This part collects the torque of three planet gears and carries it out to a track sprocket.

Distances outward from the hull's side:
- Planets: 114 mm across their tips, 60 mm wide from 32 to 92 mm, on a circle of 162 mm, with 1 mm washers at both ends. Their pins have 40 mm seats at the outer end. The sun between them is 60 mm across.
- A separate 15 mm cheek holds the pins' inner ends. Its outer face is at 30.8 mm, and it is welded to this part.
- Housing: 250 mm bore, as far as 126 mm.
- Two taper roller bearings of 100 mm bore, at 128 to 165 and 205 to 242 mm.
- Sprocket hub: module 3 spline, 28 teeth, from 270 to 350 mm, held by an end plate with three M16 on a 46 mm circle.
- Peak torque 13.1 kN m; the track pulls with 49 kN at 305 mm.
- 40 a year.

I make carrier and shaft in one piece, as a joint between them would have to pass 13.1 kN m in the little room before the first bearing. It is turned from 42CrMo4. At 40 a year that needs no forging die.

The head is 236 mm across. Three pockets, 118 mm wide, are milled into it and leave 2 mm round the planets' tips. A 66 mm opening clears the sun. The metal left between the pockets forms three posts, which reach to the cheek and carry it, so the pins are held at both ends. The disc behind is 24.8 mm thick and bored for the pins.

A 114 mm shoulder locates the first bearing, followed by a 100 mm shaft for both. The spline is hobbed, and needs a relief of 76 mm for the hob to run out. That is the weakest place: 152 MPa in torsion and 63 MPa in bending, about 270 MPa together, which this steel bears when hardened and tempered.

That holds for the plain section only. The relief ends at 250 mm, where the bending is greatest and reverses with every half turn, and a fatigue crack can start in a square corner there. So I give this corner a radius of 4 mm: it raises bending about 1.9 times and torsion 1.7 times, to about 460 MPa together at the surface, which the steel still bears.

The part in CadQuery (millimetres):

```python
"""Planet carrier."""

import math
import cadquery as cq

MODULE = 3
SUN = 18
PLANET = 36
GEAR_FROM = 32
GEAR_TO = 92
BIG_SPLINE = (3, 28)
WEB_FROM = 270
WEB_TO = 350
DRIVE_BEARING = (100, 180, 37, 34, 29)
DRIVE_SEATS = (165, 205)
PLANET_R = MODULE * (SUN + PLANET) / 2
PIN_SEATS = (52, 40)
CARRIER_D = 236
PLANET_ROOM = 118
SUN_ROOM = 66
CHEEK_TO = GEAR_FROM - 1.2
DISC_FROM = GEAR_TO + 1.2
DISC_TO = 118
END_PCD = 46
PITCHES = {3: 0.5, 4: 0.7, 5: 0.8, 6: 1, 8: 1.25, 10: 1.5, 12: 1.75, 16: 2}  # ISO 261 coarse threads


def circle_of(pcd, count, start=0):
    return [(pcd / 2 * math.cos(a), pcd / 2 * math.sin(a)) for a in (math.radians(start + 360 * k / count) for k in range(count))]


PLANETS = circle_of(2 * PLANET_R, 3)


def tapped(d, depth):
    """Blind tapped hole: the thread, three more pitches of core hole, and the drill's point."""
    core, deep = round(d - PITCHES[d] + 0.01, 1) / 2, depth + 3 * PITCHES[d]
    return (
        cq.Workplane("XZ")
        .polyline([(0, 0), (d / 2, 0), (d / 2, -depth), (core, -depth), (core, -deep), (0, -deep - 0.6 * core)])
        .close()
        .revolve(360, (0, 0, 0), (0, 1, 0))
    )


def toothed(sketch, module, teeth, thin=0.05, above=1.25, below=1.25):
    """Involute outline, 20 degrees, with a tooth on +x; it reaches so many modules above and below the pitch circle."""
    pitch = module * teeth / 2
    base, tip, root = pitch * math.cos(math.radians(20)), pitch + above * module, pitch - below * module
    low = max(base, pitch - module, root + 0.05 * module)

    def involute(r):
        a = math.acos(min(base / r, 1))
        return math.tan(a) - a

    def at(r, side, k):
        half = (math.pi / 2 - thin / module) / teeth + involute(pitch) - involute(r)
        a = 2 * math.pi * k / teeth + side * half
        return r * math.cos(a), r * math.sin(a)

    sketch = sketch.moveTo(*at(root, -1, 0))
    for k in range(teeth):
        sketch = (
            sketch.lineTo(*at(low, -1, k))
            .threePointArc(at(pitch, -1, k), at(tip, -1, k))
            .lineTo(*at(tip, 1, k))
            .threePointArc(at(pitch, 1, k), at(low, 1, k))
            .lineTo(*at(root, 1, k))
            .lineTo(*at(root, -1, k + 1))
        )
    return sketch.close()


edge = 1
disc_r, collar_r, seat_r, spline_r = CARRIER_D / 2, 114 / 2, (DRIVE_BEARING[0] + 0.01) / 2, 90 / 2
collar_to = DRIVE_SEATS[0] - DRIVE_BEARING[2]
collar_to = DRIVE_SEATS[0] - DRIVE_BEARING[2]
seat_to = WEB_FROM - 20
spline_from = WEB_FROM + 4
end = WEB_TO - 2
groove_r, groove_fillet = 76 / 2, 4

planet_carrier = (
    cq.Workplane("XZ")
    .moveTo(0, CHEEK_TO)
    .lineTo(disc_r - edge, CHEEK_TO)
    .lineTo(disc_r, CHEEK_TO + edge)
    .lineTo(disc_r, DISC_TO - edge)
    .lineTo(disc_r - edge, DISC_TO)
    .lineTo(collar_r, DISC_TO)
    .lineTo(collar_r, collar_to - edge)
    .lineTo(collar_r - edge, collar_to)
    .lineTo(seat_r, collar_to)
    .lineTo(seat_r, seat_to - edge)
    .lineTo(seat_r - edge, seat_to)
    # room for the hob; the radius is against fatigue cracks
    .lineTo(groove_r + groove_fillet, seat_to)
    .tangentArcPoint((groove_r, seat_to + groove_fillet), relative=False)
    .lineTo(groove_r, spline_from)
    .lineTo(spline_r, spline_from)
    .lineTo(spline_r, end - edge)
    .lineTo(spline_r - edge, end)
    .lineTo(0, end)
    .close()
    .revolve(360, (0, 0, 0), (0, 1, 0))
)

# three posts stay between the planets and carry the cheek
room = cq.Workplane("XY", origin=(0, 0, CHEEK_TO))
planet_carrier = planet_carrier.cut(room.circle(SUN_ROOM / 2).extrude(DISC_FROM - CHEEK_TO))
planet_carrier = planet_carrier.cut(
    cq.Workplane("XY", origin=(0, 0, CHEEK_TO))
    .polarArray(PLANET_R + PLANET_ROOM / 2, 0, 360, len(PLANETS))
    .slot2D(2 * PLANET_ROOM, PLANET_ROOM)
    .extrude(DISC_FROM - CHEEK_TO)
)

module, teeth = BIG_SPLINE
blank = cq.Workplane("XY", origin=(0, 0, spline_from)).circle(module * (teeth / 2 + 3))
planet_carrier = planet_carrier.cut(toothed(blank, module, teeth).extrude(end - spline_from))

planet_carrier = planet_carrier.cut(
    cq.Workplane("XY", origin=(0, 0, DISC_FROM))
    .pushPoints(PLANETS)
    .circle(PIN_SEATS[1] / 2)
    .extrude(DISC_TO - DISC_FROM)
)

for x, y in circle_of(END_PCD, 3):
    planet_carrier = planet_carrier.cut(tapped(16, 28).translate((x, y, end)))

result = planet_carrier
```
